- A thin-walled box runs along each side of a tracked robot. This piece stands across it and keeps its walls from folding in.
- Datum: the lower inner corner of the box's section.
- Inner wall: the hull's side, at x = 0. Outer wall: 2 mm sheet, its inner face at x = 95 mm.
- Floor: a frame tube's top, at z = 0. Roof: the same 2 mm sheet, its underside at z = 173 mm. Wall and roof are one folded sheet with a 2 mm inside radius.
- Load: a person of 100 kg standing on the roof above it.
- Nothing has to pass through the box here.
- The robot is over its mass limit, so spare metal should go.
- Wet and muddy surroundings; 8,000 pieces a year.

The four walls give the outline, 95 x 173 mm. What remains is thickness, corners and how much metal can go.

I cut it from 2 mm S235, like the sheet that it joins, so that both take the same weld heat. A vertical slot of 115 x 45 mm in the middle leaves a 25 mm leg on each side. Together the legs have 100 mm², and 981 N puts only about 10 MPa in them. The slot takes out 74 g of roughly 260.

All corners are cut off by 8 mm. At the roof's outer edge this clears the fold's inside radius, where a square corner would hold the plate off the sheet. With all four alike, the piece fits either way up and either way round. A laser cuts outline and slot in one pass, without a die.

The model, in OpenSCAD:

```openscad
// Bulkhead. The origin is the plate's middle, at x = 47.5 and z = 86.5 from the brief's datum; x runs outward, and y here is the brief's z.

$fn = 96;

FRAME_TUBE = [25, 25, 2];
BEAM_TUBE = [30, 30, 3];
FRAME_X = 332.5;
BEAM_Z = 220;
BEAM_TOP = BEAM_Z + BEAM_TUBE[1] / 2;
HULL_X = 250;
FLANK_T = 2;
FLANK_TOP = 410;
FLANK_X = FRAME_X + FRAME_TUBE[0] / 2 + FLANK_T;
FLANK_W = FLANK_X - HULL_X;
FLANK_H = FLANK_TOP - BEAM_TOP;
BULKHEAD_WINDOW = [115, 45];
BULKHEAD_CORNER = 8;

module chamfered_rectangle(w, h, c) {
    hull() {
        square([w - 2 * c, h], center = true);
        square([w, h - 2 * c], center = true);
    }
}

// Upright slot, length measured over the round ends
module slot(length, width) {
    hull()
        for (side = [-1, 1])
            translate([0, side * (length - width) / 2])
                circle(d = width);
}

module bulkhead() {
    linear_extrude(height = FLANK_T, center = true)
        difference() {
            chamfered_rectangle(FLANK_W - FLANK_T, FLANK_H - FLANK_T, BULKHEAD_CORNER);
            slot(BULKHEAD_WINDOW[0], BULKHEAD_WINDOW[1]);
        }
}

bulkhead();
```
